We need the outer half of a toy robot's left forearm, split lengthwise. All positions are from the elbow axis. The upper arm's fork leaves 7.6 mm on this side of the seam, and its pin thickens from 4.8 mm at the seam to 5.0 mm at the fork's wall. The elbow bends forward from 0 to 80 degrees. For the straight stop, the fork has an edge 3.1 mm above the axis, starting 8.2 mm behind it. At 80 degrees, the forearm's front meets another edge of the fork, 8.6 mm from the axis. The hand turns endlessly about the forearm's axis from 33.5 mm down: its bore is 9.1 mm across and 3.6 mm long, open behind to 12.2 mm, and a 6.5 x 1.5 mm rubber ring gives friction there. The inner half offers a 4.35 mm socket and a 2.3 mm tapping screw 22 mm below the elbow. A child may pull the hand with 20 N. 100,000 a year.

Elbow and wrist both need round features across the seam, so this half is a 1.5 mm ABS shell that forms half of each, moulded with the seam as parting.

At the elbow a barrel of 8.5 mm radius, 7.4 mm deep, turns in the fork with 0.2 mm to spare. A corner at its back meets the fork's edge when the arm is straight. A hollow that only followed the barrel's round would leave the back wall below that corner about 3 mm thick, twice the shell, and it would sink. So the hollow reaches 1.3 to 1.7 mm further back there, up to 1.5 mm below the corner's top, and leaves a wall of 1.5 mm.

At the wrist it carries half a journal, 8.9 mm across, with a groove for the ring and an 11.4 mm flange that keeps the hand on. A 3 mm core keeps the journal from sinking. At the groove the closed pair still has π/4 x (6.7² - 3²) = 28 mm², so 20 N makes 0.7 MPa. The groove's corners are eased against cracks.

A post with a spigot enters the other half's socket and takes the screw, so the outer face shows none. It has a raised plate and three flutes instead.

The model, in CadQuery:

```python
"""Forearm outer left. The elbow axis is Z, with the seam at Z = 0; X is backward, Y up and Z outward."""

import math
import cadquery as cq


def both(*half):
    """An outline that is symmetric about X = 0, from its right half."""
    return (*half, *((-p[0], *p[1:]) for p in reversed(half) if p[0]))


def polar(r, angle):
    return r * math.cos(math.radians(angle)), r * math.sin(math.radians(angle))


def tan(angle):
    return math.tan(math.radians(angle))


WALL = 1.5
SKIN_DRAFT = 2
END_DRAFT = 1.2
RIB_DRAFT = 0.75
DEEP = 32  # further from the parting than any wall
FACETED = ((0, 0.66), (0.17, 1), (0.83, 1), (1, 0.66))
PILOT_D, PILOT_DRAFT = 1.95, 0.55
POST_D, SPIGOT_D = 4.8, 4.2
SPIGOT = 0.8
RING_BORE = 7.1
RING_GROOVE = 2
PIVOT_BORE = 5.2
SWIVEL_RING = 6.5
JOURNAL_D, JOURNAL_CORE, COLLAR, FLANGE_D, END_PLAY = 8.9, 3, 3.6, 11.4, 0.2
FOREARM_LONG = 33.5
ELBOW_R = 8.5
ELBOW_HALF = 7.4
ELBOW_POINT = 3
# The sculpted skin. Rows: (place, from, to, height)
FOREARM = ((-FOREARM_LONG + END_PLAY, -8.2, 8.2, 7.8), (-29, -9.3, 9, 9.3), (-22, -10.9, 10.5, 11.6), (-15, -11.3, 11, 12), (-10.3, -10.3, 10.3, 10.8))
# (depth, in from, in to, down) rounds each end
FOREARM_ENDS = ((1, 0.8, 0.8, 0.8), (1.5, 1.2, 1.2, 1.2))
FOREARM_BLEND = 1
FOREARM_SCREW, FOREARM_FLUTES, FOREARM_PLATE = (0, -22), (-18, -21.5, -25), both((5.2, -29.3, 1), (6.2, -13.6, 1))


def eased(rows, column, place):
    """The value of a column at a place, on a smooth curve through the rows that never overshoots them."""
    xs, ys = [r[0] for r in rows], [r[column] for r in rows]
    rates = [(d - c) / (b - a) for a, b, c, d in zip(xs, xs[1:], ys, ys[1:])]
    slopes = [rates[0], *(2 * p * q / (p + q) if p * q > 0 else 0 for p, q in zip(rates, rates[1:])), rates[-1]]
    if not xs[0] < place < xs[-1]:
        k = 0 if place <= xs[0] else -1
        return ys[k] + slopes[k] * (place - xs[k])
    k = sum(x <= place for x in xs) - 1
    h = xs[k + 1] - xs[k]
    t = (place - xs[k]) / h
    return (1 + 2 * t) * (1 - t) ** 2 * ys[k] + t * (1 - t) ** 2 * h * slopes[k] + t * t * (3 - 2 * t) * ys[k + 1] + t * t * (t - 1) * h * slopes[k + 1]


def stations(inset):
    """(place, from, to, height) of the sections of the skin, set in by inset: close together where it bends."""
    first, last, tip = FOREARM[0][0] + inset, FOREARM[-1][0] - inset, math.radians(20)
    ends = [[max(v - inset, 0.45 * v) if v > 0.5 else v for v in end] for end in FOREARM_ENDS]
    fine = []
    for k in range(601):
        place = first + (last - first) * (1 - math.cos(math.pi * k / 600)) / 2
        row = [place]
        for column, way in ((1, 1), (2, -1), (3, -1)):
            slope = (eased(FOREARM, column, place + 1.5) - eased(FOREARM, column, place - 1.5)) / 3
            cut = inset * math.hypot(1, slope)
            for end, run in zip(ends, (place - first, last - place)):
                if run < end[0]:
                    cut += end[column] * (1 - math.sqrt(1 - (math.cos(tip) * (1 - run / end[0])) ** 2)) / (1 - math.sin(tip))
            row.append(eased(FOREARM, column, place) + way * cut)
        fine.append(row)
    steps = [math.hypot(b[0] - a[0], max(abs(v - u) for u, v in zip(a[1:], b[1:]))) for a, b in zip(fine, fine[1:])]
    ways = [[math.atan2(v - u, b[0] - a[0]) for u, v in zip(a[1:], b[1:])] for a, b in zip(fine, fine[1:])]
    bends = [0, *(max(abs(v - u) for u, v in zip(a, b)) for a, b in zip(ways, ways[1:]))]
    run = [0]
    for step, bend in zip(steps, bends):
        run.append(run[-1] + step + 11 * bend)
    count = min(max(round(run[-1] / 3.5), 12), 36)
    return [fine[min(sum(r <= run[-1] * k / count - 1e-9 for r in run), 600)] for k in range(count + 1)]


def smooth(poles):
    """A quadratic curve that touches each inner leg of a control polygon at its middle."""
    inner = list(zip(poles[1:-1], poles[2:-1]))
    points = [poles[0], *((p + q) * 0.5 for p, q in inner), poles[-1]]
    tangents = [(poles[1] - poles[0]) * 2, *(q - p for p, q in inner), (poles[-1] - poles[-2]) * 2]
    return cq.Edge.makeSpline(points, tangents=tangents, parameters=[float(k) for k in range(len(points))], scale=False)


def body(inset=0):
    """The skin above the parting, drafted all round. It runs on a little past the parting."""
    rows, past, sections = stations(inset), 1.5 + inset / 4, []
    for place, a, b, high in rows:
        shares = ((0, -past / high), *FACETED, (1, -past / high))
        corners = [cq.Vector(a + u * (b - a) + (1 - 2 * u) * w * high * tan(SKIN_DRAFT), w * high, 0) for u, w in shares]
        poles = [corners[0]]
        for p, q in zip(corners, corners[1:]):
            near = 0.33 * math.tanh(2 * FOREARM_BLEND / (q - p).Length / 0.33)
            poles += [p + (q - p) * near, q + (p - q) * near, q]
        lean = tan(END_DRAFT) * (1 - 2 * (place - rows[0][0]) / (rows[-1][0] - rows[0][0])) ** 3
        points = [cq.Vector(p.x, place + lean * p.y, p.y) for p in poles]
        sections.append(cq.Wire.assembleEdges([smooth(points), cq.Edge.makeLine(points[-1], points[0])]))
    return cq.Workplane(obj=cq.Solid.makeLoft(sections))


def outline(points, z=0, grow=0):
    """A closed wire through corners (x, y) or (x, y, radius), grown all round by grow."""
    turn = math.copysign(1, sum(p[0] * q[1] - q[0] * p[1] for p, q in zip(points, (*points[1:], points[0]))))
    marks = []
    for before, here, after in zip((points[-1], *points), points, (*points[1:], points[0])):
        corner = cq.Vector(here[0], here[1], z)
        u = (corner - cq.Vector(before[0], before[1], z)).normalized()
        v = (cq.Vector(after[0], after[1], z) - corner).normalized()
        bend = math.atan2(u.cross(v).z, u.dot(v))
        out = cq.Vector(u.y + v.y, -u.x - v.x, 0).normalized() * turn
        corner = corner + out * (grow / math.cos(bend / 2))
        if len(here) > 2:
            convex = math.copysign(1, bend * turn)
            r = max(here[2] + grow * convex, 0.15)
            leg = r * abs(math.tan(bend / 2))
            marks.append((corner - u * leg, corner - out * (convex * r * (1 / math.cos(bend / 2) - 1)), corner + v * leg))
        else:
            marks.append((corner,))
    edges = []
    for mark, following in zip(marks, marks[1:] + marks[:1]):
        if len(mark) > 1:
            edges.append(cq.Edge.makeThreePointArc(*mark))
        edges.append(cq.Edge.makeLine(mark[-1], following[0]))
    return cq.Wire.assembleEdges(edges)


def prism(points, z0, z1, taper, grow=0):
    """An outline at z0, drawn out to z1; it grows that way by taper degrees."""
    levels = ((z0, grow), (z1, grow + abs(z1 - z0) * tan(taper)))
    return cq.Workplane(obj=cq.Solid.makeLoft([outline(points, z, g) for z, g in levels], True))


def turned(profile, at=(0, 0)):
    """A profile (radius, z) revolved about an upright axis."""
    return cq.Workplane("XZ", origin=(*at, 0)).polyline(profile).close().revolve(360, (0, 0, 0), (0, 1, 0))


def post(at, z0, z1, d, taper=0):
    """A round post, d across at z0; it grows toward z1 by taper degrees."""
    return turned([(0, z0), (d / 2, z0), (d / 2 + abs(z1 - z0) * tan(taper), z1), (0, z1)], at)


def flutes(places, at, half, rise, wide=1.2):
    """Outlines of slanted slots, one over the other."""
    return [[(at - half, y + rise - wide / 2), (at + half, y - rise - wide / 2), (at + half, y - rise + wide / 2), (at - half, y + rise + wide / 2)] for y in places]


def journal(start):
    """Half a journal with its ring groove and flange, which hangs from a shoulder at Y = start. The groove's corners are eased."""
    r, root, end = JOURNAL_D / 2, SWIVEL_RING / 2 + 0.1, COLLAR + 2 * END_PLAY
    a, b = (end - RING_GROOVE) / 2, (end + RING_GROOVE) / 2
    groove = ((r, a - 0.05), (root + 0.25, a + 0.03), (root, a + 0.3), (root, b - 0.3), (root + 0.25, b - 0.03), (r, b + 0.05))
    profile = ((0, -1), (r, -1), *groove, (r, end), (FLANGE_D / 2, end + 0.1), (FLANGE_D / 2, end + 1.6), (1, end + 1.85), (0, end + 1.85))
    return cq.Workplane("XY").polyline([(x, start - y) for x, y in profile]).close().revolve(180, (0, 0, 0), (0, -1, 0))


# The forearm and its ridged elbow barrel, with the point that stops it straight
ridges = [polar(ELBOW_R - 0.45 * (angle in (114, 144, 174)), angle) for angle in (30, 45, 60, 75, 90, 99, 109, 114, 119, 129, 139, 144, 149, 159, 169, 174)]
barrel = ((-ELBOW_R, 0), (-ELBOW_R, -13), (9.4, -13), (10, ELBOW_POINT), (7.9, ELBOW_POINT), *ridges)
part = body().union(prism(barrel, -0.5, ELBOW_HALF, -1), clean=False)

# A raised field of the skin, with sunk flutes
top = max(row[3] for row in FOREARM) + 0.7 + 1
plate = body(-0.7).intersect(prism(FOREARM_PLATE, top, -0.5, RIB_DRAFT, -0.1))
part = part.union(plate, clean=False)
floor = body(-0.15)
for points in flutes(FOREARM_FLUTES, 0, 4.5, 2):
    flute = cq.Workplane("XY", origin=(0, 0, 1)).polyline(points).close().extrude(DEEP - 1)
    part = part.cut(flute.cut(floor), clean=False)

# The room inside, around the screw post and the pivot boss
inner = body(WALL)
inner_barrel = both((ELBOW_R - 0.3, -14), (ELBOW_R - 0.3, ELBOW_R - 0.3, ELBOW_R - 0.6))
# Below the point the hollow reaches further back, so that the wall there is no thicker than the shell
heel = ((0, -15), (9.3, -15), (10, ELBOW_POINT, 2.1), (0, ELBOW_POINT))
room = inner
for points in (inner_barrel, heel):
    room = room.union(prism(points, -(0.5 + WALL), ELBOW_HALF - WALL, -1, -WALL), clean=False)
for at, d in ((FOREARM_SCREW, POST_D), ((0, 0), RING_BORE + 0.6)):
    room = room.cut(post(at, -0.5, DEEP, d, RIB_DRAFT), clean=False)
part = part.cut(room, clean=False)

# Trim at the parting
part = part.cut(cq.Workplane("XY").box(600, 600, DEEP).translate((0, 0, -DEEP / 2)), clean=False)

# Journal, its core and the pivot bore
shoulder = END_PLAY - FOREARM_LONG
core = cq.Workplane("XZ", origin=(0, shoulder + 2.5, 0)).circle(JOURNAL_CORE / 2).extrude(2.5 + COLLAR)
part = (
    part.union(journal(shoulder), clean=False)
    .cut(post((0, 0), -1, ELBOW_HALF + 0.1, PIVOT_BORE + 0.1, -0.5), clean=False)
    .cut(core, clean=False)
)

# The post's end, which passes the parting and goes on into the socket of the other half
spigot = turned([(0, 0.3), (SPIGOT_D / 2, 0.3), (SPIGOT_D / 2, 0.2 - SPIGOT), (SPIGOT_D / 2 - 0.2, -SPIGOT), (0, -SPIGOT)], FOREARM_SCREW)
part = part.union(spigot, clean=False)

# A cored hole for a tapping screw, which runs down to the level of the wall
line = cq.Edge.makeLine(cq.Vector(*FOREARM_SCREW, 0), cq.Vector(*FOREARM_SCREW, DEEP))
height = max(v.Z for v in line.intersect(inner.val()).Vertices())
part = part.cut(post(FOREARM_SCREW, -1, height - 0.8, PILOT_D, -PILOT_DRAFT), clean=False)

result = part
```
